This part bolts a swivelling vise to a bench with four M12 bolts and 24 mm washers on a 180 mm circle, and may reach no further than 90 mm ahead of the swivel axis, so that long work hangs free. With heights from the bench, the vise body rests on it at 38 mm and is centred by a spigot of 119.6 mm diameter and 5 mm depth; two shoes, 29 mm wide, press up against it at 28 mm, between radii of 60 and 65 mm, with 90° radial teeth 0.9 mm deep at 1.5° spacing, while their bolt heads sweep a radius of 68 mm below. The shoes lift with 2.3 kN each and must hold 200 N m at any angle, among filings and damp, in 4,000 vises a year.

The shoes need an inward lip to pull against, with free room beneath it all the way round. I make a hollow ring in ductile iron, sand cast with its underside open and drafted so that the pattern lifts out. The lip is 10 mm thick with a 120 mm bore, which leaves the spigot 0.4 mm of play. Round the bolt heads the cored room is about 140 mm across, 2 mm clear of them, and the lip's underside is machined flat out to 137 mm.

A ring of 240 V-grooves is milled into the lip's underside to match the shoes. The grooves run out through the bore, so a pointed cutter can reach them.

The four ears are 17 mm thick and solid under the bench bolts. The front pair stands 54° forward of the sideways line, which keeps their tips just inside the 90 mm limit; the rear pair is spread wider, 33° back. Top, underside, bore, bolt holes and teeth are machined, and the rest is painted as cast.

CAD program (FreeCAD, mm):

```python
"""Base."""

import FreeCAD as App
import Part
from FreeCAD import Vector
from math import cos, hypot, radians, sin, tan

STOCK, DRAFT = 2, 1.5  # on the castings
FOOT_Z = 38
FOOT_D = 141
BASE_D, EAR_H, EAR_TIP, EAR_TIP_W, EAR_FLARE, EAR_BLEND = 155, 17, 103.5, 21, 32, 2
EAR_ANGLES = [54, 180 - 54, 180 + 33, -33]  # the front pair ends just within 90 mm ahead of the swivel axis
BENCH_PCD, BENCH_HOLE = 180, 14  # for M12 bolts on ISO 7089 washers
LIP_D, LIP_Z, TRACK_D, SKIRT_D = 120, 28, 137, 139
TEETH, TOOTH_DEPTH, TOOTH_ANGLE, TOOTH_END = 240, 0.9, 90, 65.2  # sharp crests slide into mesh; half a turn of a lock frees them

ORIGIN, X_AXIS, Z_AXIS = Vector(0, 0, 0), Vector(1, 0, 0), Vector(0, 0, 1)


def outline(*corners):
    """A polygon; a third number rounds that corner."""
    points = [Vector(c[0], c[1], 0) for c in corners]
    count = len(points)
    bends = []
    for i, corner in enumerate(corners):
        p = points[i]
        if len(corner) == 2:
            bends.append((p, None, p))
            continue
        radius = corner[2]
        u = (points[i - 1] - p).normalize()
        v = (points[(i + 1) % count] - p).normalize()
        half = u.getAngle(v) / 2
        middle = p + (u + v).normalize() * (radius / sin(half) - radius)
        bends.append((p + u * (radius / tan(half)), middle, p + v * (radius / tan(half))))

    edges = []
    for i, (start, middle, end) in enumerate(bends):
        if middle is not None:
            edges.append(Part.Arc(start, middle, end).toShape())
        edges.append(Part.LineSegment(end, bends[(i + 1) % count][0]).toShape())
    return Part.Wire(edges)


def turned(*corners):
    """A solid about z, from the (radius, z) corners of its profile."""
    profile = Part.Face(outline(*corners))
    profile.rotate(ORIGIN, X_AXIS, 90)
    return profile.revolve(ORIGIN, Z_AXIS, 360)


def vee(depth, angle, length):
    """A V groove below z = 0, from the origin along x."""
    half = 1.1 * depth * tan(radians(angle / 2))
    bottom = Vector(0, 0, -depth)
    section = Part.makePolygon([bottom, Vector(0, half, 0.1 * depth), Vector(0, -half, 0.1 * depth), bottom])
    return Part.Face(section).extrude(Vector(length, 0, 0))


def tooth_gap(length):
    """One radial groove of the swivel lock, with its round end at the origin."""
    half = 1.1 * TOOTH_DEPTH * tan(radians(TOOTH_ANGLE / 2))
    bottom = Vector(0, 0, -TOOTH_DEPTH)
    section = Part.makePolygon([bottom, Vector(0, -half, 0.1 * TOOTH_DEPTH), Vector(0, 0, 0.1 * TOOTH_DEPTH), bottom])
    end = Part.Face(section).revolve(ORIGIN, Z_AXIS, 180)
    return vee(TOOTH_DEPTH, TOOTH_ANGLE, length).fuse(end).removeSplitter()


def ear_outline(z, inset):
    """The outline of an ear at height z, drawn in by inset on every side."""
    flare = radians(EAR_FLARE)
    root, tip = BASE_D / 2 - 22 + inset, EAR_TIP - inset
    root_half, tip_half = [EAR_TIP_W / 2 + (EAR_TIP - x) * tan(flare) - inset / cos(flare) for x in (root, tip)]
    wire = outline((root, -root_half), (tip, -tip_half, 3 - inset), (tip, tip_half, 3 - inset), (root, root_half))
    wire.translate(Vector(0, 0, z))
    return wire


def base_pattern():
    """The base's outside as moulded, with machining stock; it parts at its underside."""
    top = FOOT_Z + STOCK
    inset = (EAR_H + STOCK) * tan(radians(DRAFT))
    ear = Part.makeLoft([ear_outline(-STOCK, 0), ear_outline(EAR_H, inset)], True, True)
    ear_top = max(ear.Faces, key=lambda face: face.CenterOfMass.z)
    ear = ear.makeFillet(1.5, ear_top.Edges)
    pattern = turned((0, -STOCK), (BASE_D / 2, -STOCK), (BASE_D / 2 - 1.7, EAR_H + 6, 30), (FOOT_D / 2 - 1, top), (0, top))
    for a in EAR_ANGLES:
        pattern = pattern.fuse(ear.rotated(ORIGIN, Z_AXIS, a))
    pattern = pattern.removeSplitter()

    def at_ear_root(edge):
        """Whether the edge is where an ear meets the round body, above the underside."""
        if edge.Degenerated or isinstance(edge.Curve, Part.Line):
            return False
        c = edge.CenterOfMass
        return 0 < c.z < EAR_H + 0.1 and hypot(c.x, c.y) < BASE_D / 2

    return pattern.makeFillet(EAR_BLEND, [edge for edge in pattern.Edges if at_ear_root(edge)])


def base_room():
    """The cored hollow under the lip. The ears stay solid under the bench bolts."""
    return turned((0, -STOCK), (SKIRT_D / 2 + 1.5, -STOCK), (SKIRT_D / 2, LIP_Z - STOCK, 3), (LIP_D / 2 - STOCK, LIP_Z - STOCK),
                  (LIP_D / 2 - STOCK - 0.5, FOOT_Z + STOCK), (0, FOOT_Z + STOCK))


bench_holes = [
    Part.makeCylinder(
        BENCH_HOLE / 2, FOOT_Z, Vector(BENCH_PCD / 2 * cos(radians(a)), BENCH_PCD / 2 * sin(radians(a)), 0)
    )
    for a in EAR_ANGLES
]

gap = tooth_gap(-8).rotated(ORIGIN, X_AXIS, 180).translated(Vector(TOOTH_END, 0, LIP_Z))
tooth_gaps = [gap.rotated(ORIGIN, Z_AXIS, 360 * i / TEETH) for i in range(TEETH)]

base = (
    base_pattern()
    .cut(base_room())
    .common(Part.makeCylinder(EAR_TIP + 5, FOOT_Z))
    .cut(Part.makeCylinder(TRACK_D / 2, LIP_Z))
    .cut(Part.makeCylinder(LIP_D / 2, FOOT_Z))
    .cut(bench_holes)
    .cut(tooth_gaps)
)

result = base
Part.show(result)
```
